Each end of a motor's stator stack needs an insulator that also guides the winding. There are two to a motor, so 1,200 a year, and one design should serve both ends.

Sizes are from the axis. The stack has a 33 bore and twelve teeth 4.6 wide, the first at 0°; its slots run from radius 17.6 to 25.3. A needle lays one coil on each tooth between radius 18.5 and 24.3, and the end turns build up to 3.1 mm high. Film liners pass through the slots and end flush with this part's outer face. At one end a ring with a 55.3 bore stands on the stack round the part. Two tubes, 2 mm across, pass at radius 27.2, at 60° and 90°. The rotor, 32.2 across, slides through.

The winding runs from a 565 V bus and trips at 120 °C. Everything is potted in epoxy later.

With 24 small guides on each plate and 1,200 plates a year, moulding is the sensible way. PPS with 40% glass stays stiff well above 120 °C and insulates.

The plate is 1.5 mm thick and follows the stack's teeth and slots, so that the liners pass straight through. It has no tooth tips, which leaves the needle a free way in. The outside is 55, inside the 55.3 ring, and the bore of 33.8 stands back from the stack's.

Every tooth has two guides, 4 wide, 1.2 thick and 3 high. Between their faces lie 6.0 mm, for a coil 5.8 deep, and they hold nearly the full height of the end turns. Notches at 60° and 90° clear the tubes. Turned over and rotated, the same plate fits the other end, so one mould is enough. All features rise from one flat face and draw in one direction.

The part in CadQuery (millimetres):

```python
"""End plate."""

from math import cos, radians, tan
import cadquery as cq

FRAME = 70
EDGE = 0.3
SLOTS = 12
STATOR_BORE_D = 33
TOOTH_W, SLOT_TOP, SLOT_BOTTOM, SLOT_R = 4.6, 17.6, 25.3, 0.75
END_PLATE_D, END_PLATE_T, GUIDE_W, GUIDE_T, GUIDE_H = 55, 1.5, 4, 1.2, 3
COIL_IN = 18.5
COIL_OUT = 24.3
AIR_GAP = 0.4
DUCT_R = 27.2
DUCT_ANGLES = (60, 90)
DUCT_NOTCH_W = 2.1

Z_AXIS = (0, 0, 0), (0, 0, 1)


def notch(radius, angle, width):
    """A slot that is open outward, with its round end centred at radius."""
    return (
        cq.Workplane("XY")
        .center(radius + FRAME / 8, 0)
        .slot2D(FRAME / 4 + width, width)
        .extrude(END_PLATE_T)
        .rotate(*Z_AXIS, angle)
    )


HALF_PITCH = 180 / SLOTS


def slot_half_width(x):
    """Half the width of a slot between parallel teeth, x out along its middle."""
    return x * tan(radians(HALF_PITCH)) - TOOTH_W / 2 / cos(radians(HALF_PITCH))


def open_slot():
    """One slot along +x, from inside the bore."""
    side = [(x, slot_half_width(x)) for x in (SLOT_TOP - 1, SLOT_BOTTOM)]
    return (
        cq.Workplane("XY")
        .polyline([(x, -y) for x, y in side] + side[::-1])
        .close()
        .extrude(END_PLATE_T)
        .edges("|Z and >X")
        .fillet(SLOT_R)
    )


POTTING_BORE_D = STATOR_BORE_D + 2 * AIR_GAP


def coil_guides(z, radius):
    """One on each tooth, which keep the end turns in place."""
    return (
        cq.Workplane("XY", origin=(0, 0, z))
        .polarArray(radius, 0, 360, SLOTS)
        .rect(GUIDE_T, GUIDE_W)
        .extrude(GUIDE_H)
        .edges("|Z")
        .fillet(EDGE)
    )


def make_end_plate():
    """Insulates the stack's end; its teeth have no tips."""
    plate = (
        cq.Workplane("XY")
        .circle(END_PLATE_D / 2)
        .circle(POTTING_BORE_D / 2)
        .extrude(END_PLATE_T)
    )
    slot = open_slot()
    for i in range(SLOTS):
        plate = plate.cut(slot.rotate(*Z_AXIS, HALF_PITCH * (2 * i + 1)))
    # With a notch behind two of the teeth, for the two tubes.
    for angle in DUCT_ANGLES:
        plate = plate.cut(notch(DUCT_R, angle, DUCT_NOTCH_W))
    for radius in (COIL_IN - GUIDE_T / 2 - 0.1, COIL_OUT + GUIDE_T / 2 + 0.1):
        plate = plate.union(coil_guides(END_PLATE_T, radius))
    return plate


result = make_end_plate()
```
